Each beam of our bench-top gantry needs a plate at its far end, which carries the ball screw's free bearing and stops the carriage. Two of the six per machine only close an undriven beam. 1,200 a year.

Heights are from the beam's underside, sideways sizes from its centre line.

- Beam end: 40 wide, 16 high, M5 threads 14 mm deep at ±10, height 9. Reamed 2.5 mm pin holes, 7 mm deep, at ±13.2, height 12.6. The undriven beam has no pin holes, so its two plates get no pins.
- Bearing: 22 mm outside, 7 wide, axis at height 47.5. It is fixed on the screw and must slide in the plate. Its near face lies 0.8 mm beyond the beam's end and wanders up to 0.6 mm either way.
- The carriage may strike the plate with 680 N at axis height, and must never strike the bearing.
- Loads on the carriage pass at height 66.5. The next beam's plate begins 30 mm from our centre line.
- On the upright axis, at most 17 mm of thickness fits.

The bearing sets the thickness. Its 7 mm plus 0.8 mm on each side make a pocket 8.6 mm deep, so the ring neither touches the floor nor stands out toward the carriage. With a 1.4 mm floor the plate is 10 mm thick. The pocket is 22.01 mm across, a sliding fit, with a lead-in.

I mill it from 6061-T6 plate, since the pocket and the pin holes must be true to each other. It is 40 mm wide like the beam and 61 mm high: 2.5 mm of wall over the pocket, and 5.5 mm clear of what passes above.

The M5 heads are sunk 5.2 mm into the back. That leaves 4.8 mm under them, so the pin holes stop at 3.8 mm. They are reamed tight, because the pins stay in this piece.

A strike gives 680 x 38.5 = 26 N·m at the screws. Counting only the 20 mm of full thickness there, the stress is about 80 MPa.

CAD program (CadQuery, mm):

```python
"""End plate. Lies with its bearing pocket up; y = 0 is the underside of the extrusion."""

import cadquery as cq

CLEAR = {3: 3.4, 4: 4.5, 5: 5.5}
CBORE = {3: 6, 4: 7.5, 5: 10}
LEAD_IN = 0.5
DOWEL_IN = {2.5: 3, 3: 5, 6: 5}
DOWEL_PRESS = 0.015
DOWEL_ROOM = 0.8
AXIS_H = 47.5
EXT_W = 40
PORT_Y = 10
PORT_Z = 9
END_PIN_D = 2.5
END_PIN_Y = 13.2
END_PIN_Z = 12.6
PLATE_T, END_H, END_R, END_GRIP = 10, 61, 3, 4.8
SEAT_PLAY = 0.01
BEARING_D = 22
FAR_POCKET = 8.6
FAR_SEAT = BEARING_D + SEAT_PLAY


def turned(points):
    """A solid turned about z from (radius, z) points."""
    return cq.Workplane("XZ").polyline(points).close().revolve(360, (0, 0, 0), (0, 1, 0))


def bore(d, depth):
    """The room of a bore with its lead-in, below z = 0."""
    return turned([(0, 0), (0, -depth), (d / 2, -depth), (d / 2, -LEAD_IN), (d / 2 + LEAD_IN, 0)])


def dowel_seats(body, plane, points, d):
    """Blind holes, reamed tight, for the dowels that stand out of a plane."""
    return (
        body.copyWorkplane(cq.Workplane(plane))
        .pushPoints(points)
        .hole(d - DOWEL_PRESS, DOWEL_IN[d] + DOWEL_ROOM)
    )


def counterbores(body, plane, points, size, depth):
    return (
        body.copyWorkplane(cq.Workplane(plane))
        .pushPoints(points)
        .cboreHole(CLEAR[size], CBORE[size], depth)
    )


END_PINS = [(-END_PIN_Y, END_PIN_Z), (END_PIN_Y, END_PIN_Z)]
PORTS = [(-PORT_Y, PORT_Z), (PORT_Y, PORT_Z)]
UNDERSIDE = cq.Plane(origin=(0, 0, -PLATE_T), xDir=(-1, 0, 0), normal=(0, 0, -1))

pocket = bore(FAR_SEAT, FAR_POCKET)
plate = (
    cq.Workplane("XY")
    .moveTo(0, END_H / 2)
    .rect(EXT_W, END_H)
    .extrude(-PLATE_T)
    .edges("|Z and >Y")
    .fillet(END_R)
    .cut(pocket.translate((0, AXIS_H, 0)))
)
plate = counterbores(plate, UNDERSIDE, PORTS, 5, PLATE_T - END_GRIP)
plate = dowel_seats(plate, cq.Plane.XY(), END_PINS, END_PIN_D)

result = plate
```
